The air outlet of a hot-swap fan module needs a rigid guard that keeps fingers off the blades and closes the chassis electrically, with no opening over 6 mm and as little blockage as possible. It lies in a 38.1 mm square recess, pressed flat against an earthed spring-steel shield. The shield's air window is 36.2 mm across one way and 30.6 mm the other, with cut corners, and a 6.5 mm strap parts it across the middle, the shorter way. Through both pass 2.9 mm screws and a 3.0 mm light rod on a 32 mm square, 1.6 mm pegs at (10.5, 16.9) and (-10.5, -16.9) mm from the centre, and two 2.2 mm screws at (0, 3.7) and (0, -3.7) mm. Those two clamp latch springs, 6.5 mm wide, that run outward along the second axis. Yearly need: 500,000.

Stiffness and conduction point to steel, and the quantity to a stamping die. I use DC01, 0.46 mm thick, and nickel-plate it after stamping so that the contact with the shield stays clean.

Hexagons give even webs all round. At 4.3 mm across flats they measure 5.0 mm over the corners, inside the limit. The 5 mm pitch leaves webs of 0.7 mm, 1.5 times the thickness, which punches cleanly. Slivers at the window's edge are left solid. The open area is about 618 mm², 43% of the plate.

A solid strap, 6.5 mm wide, crosses the middle. It backs the latch springs and gives their screws metal to clamp. It costs no air beyond what the shield's own strap already blocks, and lies largely behind the fan's hub.

The blank is 37.8 mm square, 0.15 mm clear of the recess on each side. Its peg holes are 1.8 mm and its corner holes 3.4 mm.

The model, in FreeCAD:

```python
"""Vent."""

import math
import FreeCAD as App
import Part
from FreeCAD import Vector

FAN = 40
FAN_PITCH = 32
CORNER = FAN_PITCH / 2
SCREW_CLEAR = 3.4
PEG_D = 1.6
PEGS = [(10.5, 16.9), (-10.5, -16.9)]
VENT, VENT_T, CELL, CELL_PITCH, CELL_Y = 37.8, 0.46, 4.3, 5, 4.2
WINDOW, WINDOW_Z, WINDOW_CUT = 36.2, 15.3, 8.9
POST_Z = 3.7
SPRING_W = 6.5
LEAF_HOLE = 2.3
POSTS = [(0, POST_Z), (0, -POST_Z)]
CORNERS = [(y, z) for y in (CORNER, -CORNER) for z in (CORNER, -CORNER)]  # the first takes the light pipe


def plate(width, height):
    """A plate of the vent's thickness, centred on the X axis."""
    return Part.makeBox(VENT_T, width, height, Vector(0, -width / 2, -height / 2))


def edges_along_x(shape):
    """The straight edges that run through the thickness."""
    return [e for e in shape.Edges if abs(e.tangentAt(e.FirstParameter).x) > 0.99]


def air_window():
    """The octagon through which the air leaves."""
    window = plate(WINDOW, WINDOW)
    window = window.makeChamfer(WINDOW_CUT, edges_along_x(window))
    return window.common(plate(WINDOW, 2 * WINDOW_Z))


def side_windows():
    """The air's window in vent and shield, parted by the strap that the latch springs stand on."""
    return air_window().cut(plate(SPRING_W, FAN))


def screen_holes():
    """The holes that vent and shield share: for the long screws and the light pipe, the pegs, and the latch springs' screws."""
    return [(at, d) for places, d in ((CORNERS, SCREW_CLEAR), (PEGS, PEG_D + 0.2), (POSTS, LEAF_HOLE + 0.1)) for at in places]


def hexagon(y, z):
    """A cell of the grid, with its flats at the top and bottom."""
    r = CELL / 2 / math.cos(math.pi / 6)
    points = [Vector(0, y + r * math.cos(k * math.pi / 3), z + r * math.sin(k * math.pi / 3)) for k in range(6)]
    return Part.Face(Part.makePolygon(points + points[:1])).extrude(Vector(VENT_T, 0, 0))


grid = [(way * (CELL_Y + row * CELL_PITCH * math.sqrt(3) / 2), (k + row % 2 / 2) * CELL_PITCH) for way in (1, -1) for row in range(4) for k in range(-3, 4)]
windows = side_windows()
cells = [
    cell
    for y, z in grid
    for cell in hexagon(y, z).common(windows).Solids
    if cell.Volume > CELL**2 / 6 * VENT_T
]

vent = plate(VENT, VENT)
vent = vent.makeFillet(VENT / 2 - CORNER, edges_along_x(vent))
holes = [Part.makeCylinder(d / 2, VENT_T, Vector(0, y, z), Vector(1, 0, 0)) for (y, z), d in screen_holes()]
vent = vent.cut(holes + cells)

result = vent
Part.show(result)
```
